The roller of a cam follower is closed on the lever's side by a plate on the stud. Until mounting, this plate alone keeps the unit together. Distances run from the lever's face.

- Stud: an 18.53 mm seat from 0.7 to 3.5 mm, tapering to 18 mm at 0.2 mm; root radius 0.3 mm; a shoulder at 3.5 mm, flat out to 21.2 mm.
- Lever: a flat 32 mm pad with an 18 mm bore. A nut clamps the plate between pad and shoulder with 18 kN.
- The turning ring and the needle cage touch the plate's inner face now and then.
- A rubber lip, 30.5 mm free, rubs on a 30.7 mm rim at 1.3 to 1.9 mm. The plate is pushed through this lip at assembly.
- Greased, with carton dust outside.
- Yearly need: 20,000.

Lip, ring and cage rub on this plate while a press fit stretches it, so it needs a hard skin on a tough core: 16MnCr5, case hardened. It is turned and parted from tube in one chucking, then ground on faces, rim and bore.

The 18.5 mm bore grips the seat by 0.03 mm. The hoop stress is 206,000 x 0.03 / 37 x (1 + (18.5 / 30.7)²) = 228 MPa. A bore chamfer 0.6 mm deep and 0.45 mm wide clears the R0.3 root, so the plate seats on the flat of the shoulder. About 57 mm² bears there, at some 320 MPa under the nut.

The plate is 3.5 mm thick, to fill the space from shoulder to lever. Its rim slopes over 1.2 mm down to 29.5 mm, smaller than the free lip, which can then climb on. The cylinder left between the slopes, 1.2 to 2.3 mm, covers the lip's whole travel. Both sides are alike, so it can be pressed on either way round.

CAD program (FreeCAD, mm):

```python
"""Side plate."""

import FreeCAD as App
import Part
from FreeCAD import Vector

FLANGE_D = 30.7
LIP_LEAD, LIP_RISE = 1.2, 0.6  # the lead-in that a seal's lip climbs
SEAT_D = 18.5
PLATE_T = 3.5
PLATE_BORE_LEAD, PLATE_BORE_RISE = 0.6, 0.45  # for the press fit, clear of the seat's root
FLANGE_R = FLANGE_D / 2
PLATE_RIM = [(FLANGE_R - LIP_RISE, 0), (FLANGE_R, LIP_LEAD), (FLANGE_R, PLATE_T - LIP_LEAD), (FLANGE_R - LIP_RISE, PLATE_T)]
PLATE_BORE = [(SEAT_D / 2 + PLATE_BORE_RISE, PLATE_T), (SEAT_D / 2, PLATE_T - PLATE_BORE_LEAD), (SEAT_D / 2, PLATE_BORE_LEAD), (SEAT_D / 2 + PLATE_BORE_RISE, 0)]

points = [Vector(r, 0, z) for r, z in PLATE_RIM + PLATE_BORE]
profile = Part.Face(Part.makePolygon(points + points[:1]))
plate = profile.revolve(Vector(0, 0, 0), Vector(0, 0, 1), 360)

result = plate
Part.show(result)
```
